Two identical idlers in a toy's gearbox each slow the drive by 3.6 to 1, so 200,000 are needed a year. Each runs free on a fixed 2 mm steel pin between two bosses of 3.9 mm diameter, whose faces are 6.9 mm apart. From the face on the slow side, the driving pinion covers 3.7 to 7.5 mm and the driven wheel 0.7 to 3.2 mm, both on parallel axes 11.5 mm away. The pinion has 10 teeth with a profile shift of +0.35, the wheel 36 with −0.35, all of module 0.5 and 20 degrees. The faster idler turns at up to 3,400 rpm; the slower one passes on up to 12 mN m.

Both neighbours repeat on the next shaft, so the idler carries their counterparts: a wheel of 36 teeth and a pinion of 10, moulded as one piece. Nothing can slip between them, and one mould serves both places.

The wheel is 2.5 mm wide and lies wholly under the driving pinion. The pinion is 4 mm long and covers the driven wheel on both sides. Together they take 6.5 mm, which leaves 0.2 mm to each boss. At 12 mN m the pinion's teeth carry 12 / 2.5 = 4.8 N. Over 2.5 mm of contact, module 0.5 and a form factor of 0.3, that is about 13 MPa, comfortable for acetal.

Acetal also runs on a steel pin with a little grease, so the 2.1 mm bore needs no bush. About 1 mm of wall remains between it and the pinion's tooth roots. A 1 mm recess in the wheel's outer face leaves a 1.5 mm web, so the wheel shrinks more evenly and stays round.

The model, in CadQuery:

```python
"""Compound gear. Z runs along the pin, away from the slow side; its zero is where pinion and wheel meet, 4.2 mm from the boss face on the slow side."""

import math
import cadquery as cq

PLAY = 0.1
PIN_D = 2
WHEEL_TEETH, SHIFT, BACKLASH = 36, 0.35, 0.08
FINE = (0.5, 10)
WHEEL_W = 2.5
PINION_W = 4
GEAR_HUB_D = 6.6
GEAR_RIM_D = 13.6


def tan(degrees):
    return math.tan(math.radians(degrees))


def polar(radius, degrees):
    return radius * math.cos(math.radians(degrees)), radius * math.sin(math.radians(degrees))


def turned(profile):
    """The (radius, height) profile revolved about Z."""
    return cq.Workplane("XZ").polyline(profile).close().revolve(360, (0, 0), (0, 1))


def peg(d, z0, z1, draft=0.0):
    """A round of diameter d at z0, drawn to z1 and narrowing by the draft."""
    return turned([(0, z0), (d / 2, z0), (d / 2 - abs(z1 - z0) * tan(draft), z1), (0, z1)])


def gear(module, teeth, shift, z0, z1):
    """An involute spur gear of 20 degrees with rounded roots, and a tooth on +X. A pinion's tips are shortened, to keep their land."""
    pitch, angle = module * teeth / 2, math.radians(20)
    base, tip, root = pitch * math.cos(angle), pitch + module * (1 - 0.05 * (shift > 0) + shift), pitch - module * (1.25 - shift)
    middle = (root + tip) / 2

    def involute(a):
        return math.tan(a) - a

    def half(r):
        thickness = module * (math.pi / 2 + 2 * shift * math.tan(angle)) - BACKLASH / 2
        return math.degrees(thickness / (2 * pitch) + involute(angle) - involute(math.acos(min(base / r, 1))))

    outline = cq.Workplane("XY", origin=(0, 0, z0)).moveTo(*polar(root, -half(root)))
    for k in range(teeth):
        turn = 360 * k / teeth
        outline = (
            outline
            .threePointArc(polar(middle, turn - half(middle)), polar(tip, turn - half(tip)))
            .lineTo(*polar(tip, turn + half(tip)))
            .threePointArc(polar(middle, turn + half(middle)), polar(root, turn + half(root)))
        )
        if k < teeth - 1:
            outline = outline.lineTo(*polar(root, turn + 360 / teeth - half(root)))
    return (
        outline.close()
        .extrude(z1 - z0)
        .edges("|Z")
        .filter(lambda e: math.hypot(e.Center().x, e.Center().y) < middle)
        .fillet(0.3 * module)
    )


def web_recess(face, hub_d):
    return turned([(hub_d / 2 - 0.1, face + 0.5), (hub_d / 2 + 0.2, face - 1), (GEAR_RIM_D / 2 - 0.3, face - 1), (GEAR_RIM_D / 2, face + 0.5)])


def compound(stage, width):
    return (
        gear(FINE[0], WHEEL_TEETH, -SHIFT, 0, WHEEL_W)
        .union(gear(*stage, SHIFT, -width, 0))
        .cut(peg(PIN_D + PLAY, -6, 5))
        .cut(peg(PIN_D + 1.4, -width - 0.4, 0.4 - width, 45))
        .cut(web_recess(WHEEL_W, GEAR_HUB_D))
    )


result = compound(FINE, PINION_W)
```
